An idler arm slides along an aluminium plate to tension a model's track, and needs a bearing surface between the two. The gap is 1.1 mm, set by two bushes 5.5 mm across and 29 mm apart, which cross it. The arm is 20 mm wide there, with 9 mm slots along its middle, and moves about 16 mm in all. Because the track pulls to one side of the arm, it presses with up to 50 N near one end. Sand gets in and nobody will oil it. Make 200 a year.

Dry sliding in sand calls for a material that needs no oil and lets grit sink in. PTFE sheet does both, and a knife plotter cuts it flat with no tool. Don't have it laser-cut: PTFE that hot gives off poisonous fumes.

The strip is 1 mm thick in a 1.1 mm gap, so the arm has 0.1 mm of play on this side and isn't clamped. It is 20 mm wide, like the arm, and 46 mm long, which carries it 8.5 mm past each bush centre.

The arm's slot leaves about 11 mm of width bearing. With 50 N on the last 10 mm, the pressure is 50 / 110 = 0.45 MPa, low for PTFE.

Two 5.7 mm holes fit over the bushes with 0.1 mm all round. They hold the strip in place, so it needs no glue, which hardly sticks to PTFE anyway. The corners are rounded to 3 mm.

The part in FreeCAD (millimetres):

```python
"""Guide strip."""

import FreeCAD as App
import Part
from FreeCAD import Vector

PLAY = 0.1  # between the strip and the arm

GUIDE_Y = (-100, -71)
LINER = 1
GUIDE_STRIP = (46, 20)
GUIDE_BUSH = (5.5, LINER + PLAY)


def holes(places, diameter):
    """Discs for round holes."""
    return [Part.makeCylinder(diameter / 2, LINER, Vector(x, y, 0)) for x, y in places]


def flat_guide_strip():
    length, width = GUIDE_STRIP
    flat = Part.makeBox(length, width, LINER, Vector(-length / 2, -width / 2, 0))
    corners = [e for e in flat.Edges if e.BoundBox.ZLength > LINER / 2]
    flat = flat.makeFillet(3, corners)
    return flat.cut(holes([(y - sum(GUIDE_Y) / 2, 0) for y in GUIDE_Y], GUIDE_BUSH[0] + 0.2))


liner = flat_guide_strip()

result = liner
Part.show(result)
```
